At the rear of a robot's arm tube, two motors drive two long shafts by belts. Design the case that holds this together; it turns with the tube. 1,500 a year.

Datum is the rear end of the tube's spindle, z to the rear, in mm. The spindle is 70 across, with an M5 thread on each side (y ±35) at z −10. A fixed cover ends at z −24. The shafts lie at y ±20 in ball bearings, 22 outside, from z 3 to 10. Their pulleys are 66 across; the motors' pulleys, 17 across, lie at heights ±41.6. Belts run at z 21–30 and 35–44.

A flat motor plate closes the case at z 52 with four M5 screws at y ±42, heights ±46. Everything must sweep within a radius of 91. The motors weigh 2.8 kg together, and a belt pulls with 80 N. A fitter must be able to see and guide each belt. Dusty surroundings.

Loads are small, but the case overhangs the tube and must seal, so light A356 fits. It is sand-cast over one core and machined.

The outline is a band drawn round the pulleys and corner screws, 124 × 144 mm. Its farthest point is 80 mm from the axis, inside the 91 mm sweep. The wall is about 5 mm, with 1.5° of draft toward the tube, and four bosses carry the plate's threads.

A hub slides 20 mm over the spindle with a wall of about 7 mm. That leaves 4 mm to the fixed cover. Two radial screws hold it, so the whole drive comes off as one unit.

Both bearing seats are bored from the open side, 7 mm deep, with a 17 mm hole beyond for the shaft. Over each motor pulley, a 32 mm port lets the fitter see and guide the belt; a pressed cap keeps dust out.

The model, in CadQuery:

```python
"""Drive housing.

The origin is on the tube's axis, 132 mm ahead of the spindle's rear end, and z points forward: the brief's z is -132 - z.
x is the brief's y, and y is its height.
"""

from math import acos, atan2, cos, degrees, dist, radians, sin, tan
import cadquery as cq


def polar(radius, angle, centre=(0, 0)):
    return (centre[0] + radius * cos(radians(angle)), centre[1] + radius * sin(radians(angle)))


def grid(xs, ys):
    return [(x, y) for x in xs for y in ys]


DRIVE_HUB = -112
DRIVE_FRONT = -132
DRIVE_FLOOR = -142
DRIVE_SEAM = -184
DRIVE_SHAFT_Y = 20
DRIVE_PLAN = [(20, 0, 42), (32, 60, 12), (-32, 60, 12), (-20, 0, 42), (-32, -60, 12), (32, -60, 12)]
DRIVE_SCREWS = grid((-42, 42), (-46, 46))
PITCH = 0.8  # coarse M5 thread
LEAD_IN = 0.5
DRAFT = 1.5
M7 = -0.01
CENTRE = [(0, 0)]


def heading(a, b):
    return degrees(atan2(b[1] - a[1], b[0] - a[0]))


def level(z, way=1):
    """The plane at z; it looks up, or down if way is -1."""
    return cq.Plane((0, 0, z), (1, 0, 0), (0, 0, way))


def hull(circles, plane, grow=0):
    """The outline of a band laid anticlockwise round circles (x, y, radius)."""
    leaves = [heading(a, b) - degrees(acos((a[2] - b[2]) / dist(a[:2], b[:2]))) for a, b in zip(circles, circles[1:] + circles[:1])]
    band = cq.Workplane(plane)
    for k, c in enumerate(circles):
        start, sweep = leaves[k - 1], (leaves[k] - leaves[k - 1]) % 360
        first, middle, last = [polar(c[2] + grow, start + sweep * f, c) for f in (0, 0.5, 1)]
        band = band.lineTo(*first) if k else band.moveTo(*first)
        band = band.threePointArc(middle, last)
    return band.close()


def spun(profile, plane, spots=CENTRE):
    """Revolves corners (radius, height) about the plane's normal, at each spot."""
    solid = cq.Workplane("XZ").polyline(profile).close().revolve(360, (0, 0, 0), (0, 1, 0)).val()
    return cq.Workplane(plane).pushPoints(spots).eachpoint(lambda loc: solid.moved(loc), True)


def bosses(plane, spots, d, height, draft=DRAFT):
    """Round bosses, d across on the plane and narrowing away from it."""
    top = d / 2 - height * tan(radians(draft))
    return spun([(0, 0), (d / 2, 0), (top, height), (0, height)], plane, spots)


def seats(plane, spots, d, depth):
    """Close bores with a lead-in, along the plane's normal."""
    r = (d + M7) / 2
    return spun([(0, 0), (r + LEAD_IN, 0), (r, LEAD_IN), (r, depth), (0, depth)], plane, spots)


def taps(plane, spots, d, depth, point=140):
    """Blind threads; they end in their tap drill."""
    r = d / 2
    core, end = r - PITCH / 2, depth + 2 * PITCH
    tip = end + core * tan(radians(90 - point / 2))
    return spun([(0, 0), (r, 0), (r, depth), (core, depth), (core, end), (0, tip)], plane, spots)


HUB_SCREW_X, DRIVE_HUB_R = (DRIVE_HUB + DRIVE_FRONT) / 2, 42
SHAFT_SPOTS = [(DRIVE_SHAFT_Y, 0), (-DRIVE_SHAFT_Y, 0)]
BELT_PORTS = [cq.Plane((0, s * 72, -163), (1, 0, 0), (0, -s, 0)) for s in (1, -1)]

skin = (
    hull(DRIVE_PLAN, level(DRIVE_SEAM))
    .extrude(DRIVE_FRONT - 3 - DRIVE_SEAM, taper=DRAFT)
    .faces(">Z").edges().fillet(6)
    .union(bosses(level(DRIVE_FRONT - 4), CENTRE, 2 * DRIVE_HUB_R + 0.7, DRIVE_HUB - DRIVE_FRONT + 4))
)

room = (
    hull(DRIVE_PLAN, level(DRIVE_SEAM - 4), -4.9)
    .extrude(DRIVE_FLOOR - DRIVE_SEAM + 4, taper=DRAFT)
    .faces(">Z").edges().fillet(3)
    .cut(bosses(level(DRIVE_FLOOR, -1), DRIVE_SCREWS, 15, DRIVE_FLOOR - DRIVE_SEAM + 4))
)

piece = (
    skin.cut(room)
    .cut(seats(level(DRIVE_HUB, -1), CENTRE, 70, DRIVE_HUB - DRIVE_FRONT))
    .cut(seats(level(DRIVE_FLOOR), SHAFT_SPOTS, 22, 7))
    .cut(cq.Workplane(level(DRIVE_FLOOR + 7)).pushPoints(SHAFT_SPOTS).circle(17 / 2).extrude(6))
    .cut(taps(level(DRIVE_SEAM), DRIVE_SCREWS, 5, 12))
)
for s in (1, -1):
    spot = cq.Workplane("YZ", origin=(s * (DRIVE_HUB_R + 1), 0, HUB_SCREW_X)).circle(10 / 2).extrude(-s * 3)
    drill = cq.Workplane("YZ", origin=(s * (DRIVE_HUB_R - 2), 0, HUB_SCREW_X)).circle(5.2 / 2).extrude(-s * 6)
    piece = piece.cut(spot).cut(drill)
for port in BELT_PORTS:
    piece = piece.cut(seats(port, CENTRE, 32, 6.5))

result = piece
```
